One wall closes and braces the front of a board loader's frame; 200 are needed a year. Positions are from the left edge and the floor. The base behind it is 890 mm long, from 120 to 200 mm high; posts 30 mm wide start at 0, 107 and 478 mm and, with their top beam, end at 1,390 mm. A pusher works between the last two posts, from 805 mm to the top of its hood at 932 mm. Behind it a lift moves racks up and down with 1,900 N, about 60 mm from the wall; the frame is open there up to the top beam, at 1,360 mm.

A 17 kg console, its centre 220 mm out, has M6 holes at (39, 620), (39, 1,070), (98, 620) and (98, 950), and its cables need a 40 mm hole at (68, 770). A pusher box is screwed to countersunk M6 nuts, heads 10.7 mm wide, in the frame at 160 and 466 mm, 716 and 790 mm high. Two air units need M3 at (207, 591), (237, 609), (305, 663) and (335, 681); a filter needs M4 at (196, 519) and (214, 519). An air tube passes at (68, 550).

One flat L-shaped piece covers tower and base, so it can brace the frame in its own plane. It is laser cut from 1.5 mm DC01, 890 x 1,270 mm, with a 341 x 555 mm window for the pusher, and is welded to the tubes behind. All holes are cut in the same run, so they need no jig.

Above the pusher's hood the window leaves 341 x 428 mm open, where the lift could crush an arm against the top beam. A fixed pane of 3 mm polycarbonate closes this; it reaches from 123 to 492 mm and from 934 to 1,375 mm high, and so ends 2 mm above the hood. It is screwed on, because the hood reaches in through the window and lifts off upward. The wall has six 3.3 mm holes for it, at 129 and 486 mm, 960, 1,150 and 1,340 mm high. After welding they guide the drill through the posts' 3 mm walls, and M4 is tapped through both, 4.5 mm deep. The pane itself, 369 x 441 mm with six 5 mm holes, is asked of the designer of the tower's covers. The lift must not run without it.

The console's screws fall between the posts, where there is only sheet. They get clinch nuts in 8.7 mm holes; the 11 mm nut bodies clear the posts by 3.5 mm. The console's 37 N m pulls on the upper screws with only about 90 N together. The air units also get clinch nuts, in 4.2 mm holes. The filter has plain 4.5 mm holes for screws with nuts.

At the pusher box the holes are 9 mm. M6 passes freely, but the frame nuts' 10.7 mm heads stay trapped behind the sheet. A further 14 mm hole sits low, at (181, 226). It is spare, and a rubber plug closes it.

The part in FreeCAD (millimetres):

```python
"""Front wall."""

import FreeCAD as App
import Part
from FreeCAD import Vector

Y = Vector(0, 1, 0)
SIDES = (-1, 1)
CLEAR = {3: 3.4, 4: 4.5, 5: 5.5, 6: 6.6, 8: 9, 10: 11, 16: 17}
SKIN = 1.5
CLINCH_NUT = {3: (4.2, 6.3, 1.5), 4: (5.4, 7.9, 2), 6: (8.7, 11, 4)}
BASE_L = 890
TOWER_W = 508
COLUMN_W = 137
BASE_Z, DECK_Z, TOP_Z = 120, 200, 1390
POST = 30
WINDOW_W = TOWER_W - POST - COLUMN_W
FRONT_SILL_Z = 805
SILL_Z = (716, FRONT_SILL_Z - POST / 2)  # the two tubes that carry the pusher box
HARNESS_HOLE, HARNESS_AT = 40, (68, 770)  # from the console into the column
WIRE_HOLE = 14
AIR_HOLE_AT, SPARE_HOLE_AT = (68, 550), (181, 226)
VALVE_SCREWS = ((-15, -9), (15, 9))
BOX_X = 313
BOX_SCREW_X = 153  # into the sills
CONSOLE_SCREWS = [(39, 620), (39, 1070), (98, 620), (98, 950)]
REGULATOR_AT, REGULATOR_SCREWS = (205, -32, 447), [(s * 9, 72) for s in SIDES]
DUMP_VALVE_AT = (222, 600)
TRIM_AT = (320, 672)
WINDOW_SCREWS = [(x, z) for x in (129, 486) for z in (960, 1150, 1340)]  # hold the fixed pane above the pusher's hood
M4_CORE = 3.3


def holes(points, d):
    """Cutters through the skin at points (x, z)."""
    return [Part.makeCylinder(d / 2, SKIN, Vector(x, 0, z), Y) for x, z in points]


def wall(sill_z):
    """One flat face of tower and base, from y = 0 to SKIN."""
    outline = [(0, BASE_Z), (BASE_L, BASE_Z), (BASE_L, DECK_Z), (TOWER_W, DECK_Z), (TOWER_W, TOP_Z), (0, TOP_Z)]
    points = [Vector(x, 0, z) for x, z in outline]
    face = Part.Face(Part.makePolygon(points + points[:1])).extrude(Vector(0, SKIN, 0))
    window = Part.makeBox(WINDOW_W, SKIN, TOP_Z - POST - sill_z, Vector(COLUMN_W, 0, sill_z))
    return face.cut(window)


cutters = holes(CONSOLE_SCREWS, CLINCH_NUT[6][0])
cutters += holes([(BOX_X + s * BOX_SCREW_X, z) for s in SIDES for z in SILL_Z], CLEAR[8])
cutters += holes([HARNESS_AT], HARNESS_HOLE)
cutters += holes([AIR_HOLE_AT, SPARE_HOLE_AT], WIRE_HOLE)
cutters += holes([(REGULATOR_AT[0] + x, REGULATOR_AT[2] + z) for x, z in REGULATOR_SCREWS], CLEAR[4])
cutters += holes([(x + a, z + b) for x, z in (DUMP_VALVE_AT, TRIM_AT) for a, b in VALVE_SCREWS], CLINCH_NUT[3][0])
cutters += holes(WINDOW_SCREWS, M4_CORE)  # drilled on into the posts and tapped M4 after welding

result = wall(FRONT_SILL_Z).cut(cutters)
Part.show(result)
```
